Two of these, back to back, make the rim of a foam-filled tyre on a tracked robot; 3,600 are needed a year. From the wheel's mid-plane, each half supports 29 mm of tyre bead with a relaxed bore of 163 mm. It holds an aluminium bearing ring, 48 mm outside, knurled and grooved, lying from 5 to 20 mm. Five M8 bolts on a 132 mm circle run through both halves in steel sleeves 10.8 mm in diameter and 39.9 mm long. A hex key must pass through the wheel to M6 cap screws 44.4 mm from the axis; the front axle moves up to 6 mm forward to tension the track, which puts its screws 39.7 and 49.4 mm from the axis. Each half carries up to 220 N of the robot's weight and 540 N of track pull (on the front wheel in reverse, when the track pulls on both sides of it), and driven wheels pass 72 N m through the bolts. It lives in mud and water.

With 3,600 a year a mould pays, and glass-filled nylon carries these loads without rusting. What nylon can't do is hold bolt preload or a bearing fit for years, so metal does both. The bearing ring is moulded in, gripped by its knurl and groove, and the steel sleeves stop the bolts from crushing the bosses.

The seat tapers from 167 to 168 mm, which stretches the tyre on and gives the mould its draft. The 186 mm flange starts at 28 mm, so it squeezes the 29 mm bead by 1 mm.

The web and rim wall are about 3.5 mm thick, to cool evenly. Stiffness comes from thin ribs: a pair of spokes between bolts, and one low rib through each bolt boss. Ten 14 mm holes on an 89 mm circle pass between them, so a small turn of the wheel lines one up with a screw. With the front axle a full 6 mm forward, a straight 5 mm key overlaps the hole's edge by 0.8 mm, so it must lean by about 1°; a ball-ended key does that easily.

The part in build123d (millimetres):

```python
"""Rim half."""

from math import cos, radians, sin
from build123d import *

RIM_D, RIM_FLANGE_D, RIM_W, RIM_BOSS, RIM_SEAT = 168, 186, 28, 20, 41.97
INSERT_D = 48
INSERT_Z = 5
INSERT_GROOVE = (11, 14)
SLEEVE_D = 11
WHEEL_BOLTS, WHEEL_CIRCLE, KEY_HOLE_CIRCLE = 5, 132, 89
CENTRE, CUT = [(0, 0)], Mode.SUBTRACT


def polar(radius, angle):
    return radius * cos(radians(angle)), radius * sin(radians(angle))


def circle_of(count, diameter, first=0):
    return [polar(diameter / 2, first + 360 * k / count) for k in range(count)]


def outline(points, plane=Plane.XY):
    """A closed sketch; a third number rounds that corner."""
    flat = [p[:2] for p in points]
    turning = sum(a[0] * b[1] - a[1] * b[0] for a, b in zip(flat, flat[1:] + flat[:1]))
    with BuildSketch(plane) as sketch:
        Polygon(*(flat if turning > 0 else flat[::-1]), align=None)
        for u, v, radius in (p for p in points if len(p) == 3):
            fillet(sketch.vertices().sort_by_distance((u, v, 0))[0], radius)
    return sketch.sketch


def slab(length, width, z0, z1, radius=0, at=CENTRE, plane=Plane.XY, mode=Mode.ADD, taper=0):
    with BuildSketch(plane.offset(z0)) as sketch:
        with Locations(*at):
            if 2 * radius == min(length, width):
                SlotOverall(max(length, width), 2 * radius, rotation=90 * (width > length))
            elif radius:
                RectangleRounded(length, width, radius)
            else:
                Rectangle(length, width)
    extrude(sketch.sketch, amount=z1 - z0, taper=taper, mode=mode)


def boss(diameter, z0, z1, at=CENTRE, plane=Plane.XY, mode=Mode.ADD, taper=0):
    with BuildSketch(plane.offset(z0)) as sketch:
        with Locations(*at):
            Circle(diameter / 2)
    extrude(sketch.sketch, amount=z1 - z0, taper=taper, mode=mode)


def turned(*profile, mode=Mode.ADD):
    """Revolves (diameter, z) corners about z; a third number chamfers that corner."""
    points = []
    for before, (d, z, *edge), after in zip(profile[-1:] + profile[:-1], profile, profile[1:] + profile[:1]):
        corner = Vector(d / 2, z)
        ends = [corner + (Vector(p[0] / 2, p[1]) - corner).normalized() * edge[0] for p in (before, after)] if edge else [corner]
        points += [(p.X, p.Y) for p in ends]
    revolve(outline(points, Plane.XZ), Axis.Z, mode=mode)


def make_rim_insert():  # the bearing's seat, moulded in: its knurl keeps it from turning, its groove from coming out
    low, high = INSERT_GROOVE
    with BuildPart() as insert:
        turned((36.2, INSERT_Z), (INSERT_D, INSERT_Z), (INSERT_D, low), (INSERT_D - 2, low), (INSERT_D - 2, high), (INSERT_D, high), (INSERT_D, RIM_BOSS),
               (RIM_SEAT, RIM_BOSS, 0.5), (RIM_SEAT, 8), (36.2, 8))
    return insert.part


bolts, insert = circle_of(WHEEL_BOLTS, WHEEL_CIRCLE), make_rim_insert()
with BuildPart() as rim:
    turned((INSERT_D - 2.6, 0), (RIM_D - 1, 0, 1), (RIM_D, RIM_W), (RIM_FLANGE_D, RIM_W), (RIM_FLANGE_D - 0.1, RIM_W + 3.5, 1), (RIM_D - 7, RIM_W + 3.5, 2),
           (RIM_D - 8, 3.5, 1), (INSERT_D + 7, 3.5, 1), (INSERT_D + 6, RIM_BOSS), (INSERT_D - 2.8, RIM_BOSS), (INSERT_D - 2.8, INSERT_Z))
    boss(SLEEVE_D + 7.5, 3, RIM_BOSS, bolts, taper=1)
    for k in range(WHEEL_BOLTS):  # a pair of spokes between the bolts, and a rib through each boss
        spoke, rib = (Plane.XY.rotated((0, 0, (k + f) * 360 / WHEEL_BOLTS)) for f in (0.5, 0))
        slab(57, 2.4, 3, RIM_BOSS - 2, at=[(53, -4.5), (53, 4.5)], plane=spoke, taper=0.75)
        slab(57, 2.2, 3, 11, at=[(53, 0)], plane=rib, taper=0.75)
    add(insert, mode=CUT)
    boss(SLEEVE_D, 0, RIM_BOSS, bolts, mode=CUT, taper=-0.6)
    boss(14, 0, 4, circle_of(2 * WHEEL_BOLTS, KEY_HOLE_CIRCLE, 90 / WHEEL_BOLTS), mode=CUT, taper=-1)  # a key reaches the M6 cap screws behind the wheel through these

result = rim.part
```
